- Purpose: stops a turning chamber from lifting off its fixed hub when someone picks up the whole stand by its top.
- Datum: the hub's flat top, height 0, 66.4 mm across inside its chamfer.
- A pedestal 43.2 mm across rises through the middle to height 9.
- The hub has six holes for 2.9 mm thread-forming screws at radius 26.5, every 60°.
- The chamber's sleeve turns round the hub, from radius 35.9 to 38.1, with its top at −0.5. It must run free and be caught when lifted.
- Loads: 15 N straight up; or 20 N sideways at height 271, tipping the chamber about radius 43, height −19.
- An ultraviolet bulb of radius 10 stands on the axis, its glass reaching height 70. Its direct light must not reach three 4 mm drains in the chamber's floor, at radius 47 and height −19.
- Water drips and 70% ethanol reach it.
- Room above: 8 mm.
- Yearly need: 3,000.

The catch must reach past the hub, over the sleeve, and shade the drains. A flat disc does all three. It is laser cut from 2 mm stainless 304 and deburred; ultraviolet light and drips don't harm it.

The 44 mm bore clears the pedestal by 0.4 mm. The outside is 80 mm: it covers the sleeve and goes 1.9 mm past it. It also cuts the line from the bulb to the drains, which a disc that only covered the sleeve would not.

The tilting case is the worst. It gives 20 × 290 = 5,800 N mm over about 81 mm, or 72 N on one side. Midway between two screws, the lever from their heads' edge is about 12 mm. Over a strip one screw pitch wide, 26.5 mm, that makes 72 × 12 / 17.7 = 49 MPa, which is little for this steel.

Six 3.4 mm holes let the screws find their places. The disc lies flat on the hub, so the 0.5 mm running gap comes from the hub's height and not from how tight the screws are.

The part in FreeCAD (millimetres):

```python
"""Retainer."""

from math import cos, radians, sin

import FreeCAD as App
import Part
from FreeCAD import Vector

clear_d = 3.2
retainer_d, retainer_bore, retainer_t, retainer_screw_r = 80, 44, 2, 26.5
retainer_screws = [(retainer_screw_r * cos(radians(a)), retainer_screw_r * sin(radians(a))) for a in range(30, 360, 60)]

retainer = Part.makeCylinder(retainer_d / 2, retainer_t)
holes = [Part.makeCylinder(retainer_bore / 2, retainer_t + 2, Vector(0, 0, -1))]
for x, y in retainer_screws:
    holes.append(Part.makeCylinder(clear_d / 2 + 0.1, retainer_t + 2, Vector(x, y, -1)))
retainer = retainer.cut(holes)

result = retainer
Part.show(result)
```
